- Purpose: a cross plate that ties a toy excavator's bucket to the two plates of its stick.
- Datum: the stick's centre line, in the middle of the yoke. x runs toward the bucket, y across, z up.
- Stick plates: 3 mm thick, centred at y = ±8.5. The yoke is threaded on from the far end and slides along a width of 15.5 mm. At its seat the width is 15.9 mm, and beyond that a 25 mm round end stops it.
- Bucket sides: 3 mm thick, centred at y = ±23. Each offers a tongue from z = -5 to +7, which enters as the yoke arrives.
- Load: up to 19 N at the digging edge, 37 mm further along x and 54 mm below. The bucket's top plate shares it.
- Fitted by hand, without glue. No dedicated tooling.
- 20,000 a year.

The yoke has to travel freely down the stick and then hold firmly, so its fits differ by place. The stick slots are 15.7 mm long. That is 0.2 mm more than the stick's shank and 0.2 mm less than its seat, so they slide and then grip. Across the sheet they are 3.2 mm wide, again for sliding.

The two outer slots only meet the bucket's tongues at the end of the travel. They can be tight from the start: 11.8 x 2.92 mm for a tongue of 12 x 3 mm, centred 1 mm above the stick's line.

Laser cutting from 3 mm plywood holds these small differences without tooling. The outline is 55 x 25 mm with 2 mm corners, which leaves 3 mm of wood outside the bucket's tongues. That narrow rim is the piece's weakest place.

The model, in build123d:

```python
"""Yoke, drawn flat: X here is the brief's y, Y is its z, and Z is its x.

Z starts at the face away from the bucket, so the brief's datum lies at Z = SHEET / 2.
"""

from build123d import *

SHEET = 3  # set to the measured thickness of each batch
GRIP = 0.2  # every slot is this much shorter than its tab: twice the laser's scatter, whatever the sheet's thickness
PINCH = 0.08  # light press across a tab, which no joint relies on
SLOT = SHEET - PINCH
SLIP = 0.2  # where a piece slides to its place
CHEEK_Y = STICK_Y = 8.5
BUCKET_Y = 23
STICK_W = 15.5
SEAT_W = STICK_W + SLIP + GRIP
YOKE_L, YOKE_W, YOKE_R = 25, 55, 2
NECK_TOP = 7
NECK_BOTTOM = -5

with BuildPart() as yoke:
    with BuildSketch():
        RectangleRounded(YOKE_W, YOKE_L, YOKE_R)
        with GridLocations(2 * STICK_Y, 0, 2, 1):
            Rectangle(SHEET + SLIP, SEAT_W - GRIP, mode=Mode.SUBTRACT)
        with Locations((0, (NECK_TOP + NECK_BOTTOM) / 2)), GridLocations(2 * BUCKET_Y, 0, 2, 1):
            Rectangle(SLOT, NECK_TOP - NECK_BOTTOM - GRIP, mode=Mode.SUBTRACT)
    extrude(amount=SHEET)

result = yoke.part
```
